Single 0.2 mL tubes are too small for a centrifuge rotor made for 1.5 mL tubes, and this adapter makes up the difference. The rotor's hole is 11.0 mm wide with a flat seat, 13.4 mm across, round its mouth; at least 20 mm is free below the seat. The small tube has a 6.0 mm body that runs into a cone of 17° included angle. At 7,000 rpm, with the hole at 45°, a full tube pulls outward with about 6 N. Users drop adapters in and lift them out by hand, and wash them or wipe them with 70% ethanol. Each set holds eight, so 160,000 a year.

The adapter hangs in the rotor as a large tube would, by a collar 13.2 mm across on a 10.8 mm body. The collar stands 4.3 mm above the seat, enough to grip with the fingers.

The small tube rests on its cone. The bore is 6.1 mm at its narrowest straight part, then follows the 17° cone for 5 mm and ends open at 4.6 mm. The tube's tip passes through, so the body needs to reach only 8.2 mm below the collar. With 6 N spread round the cone, the 2.3 to 3 mm wall is lightly loaded.

Polypropylene stands ethanol and washing and is cheap at this number. It is injection moulded in a plain two-plate mould. The outside tapers by 0.7° a side and the upper bore by 0.5°, so both release without slides.

The model, in build123d:

```python
"""Short adapter. A 0.2 mL tube sits on its cone, with its tip through the end."""

from math import radians, tan
from build123d import *

PCR_D = 6.1
TUBE_D = 10.8
TUBE_RIM = 13
ADAPTER_SHORT = 12.5
COLLAR_H = 4.3
PCR_CONE, PCR_SEAT = 17, 5  # included angle and length of the seat for the cone of tube 0.2


def slope(angle):
    return tan(radians(angle))


def profile(*corners, plane=Plane.XZ):
    """A sketch through corners (u, v), or (u, v, radius) where they are rounded."""
    with BuildSketch(plane) as sketch:
        Polygon(*[corner[:2] for corner in corners], align=None)
        for u, v, radius in (corner for corner in corners if len(corner) == 3):
            fillet(sketch.vertices().sort_by_distance((u, v))[0], radius)
    return sketch.sketch


length = ADAPTER_SHORT
bore = PCR_D
waist = COLLAR_H - ADAPTER_SHORT + PCR_SEAT
taper = PCR_CONE / 2

end, r = COLLAR_H - length, bore / 2
mouth = r + (COLLAR_H - waist) * slope(0.5)
with BuildPart() as adapter:
    revolve(profile((r, waist), (mouth, COLLAR_H - 0.5), (mouth + 0.3, COLLAR_H), (TUBE_RIM / 2 - 0.9, COLLAR_H),
                    (TUBE_RIM / 2, 2), (TUBE_RIM / 2 + 0.1, 0), (TUBE_D / 2, 0), (TUBE_D / 2 + end * slope(0.7), end, 0.4),
                    (r - (waist - end) * slope(taper), end)))

result = adapter.part
```
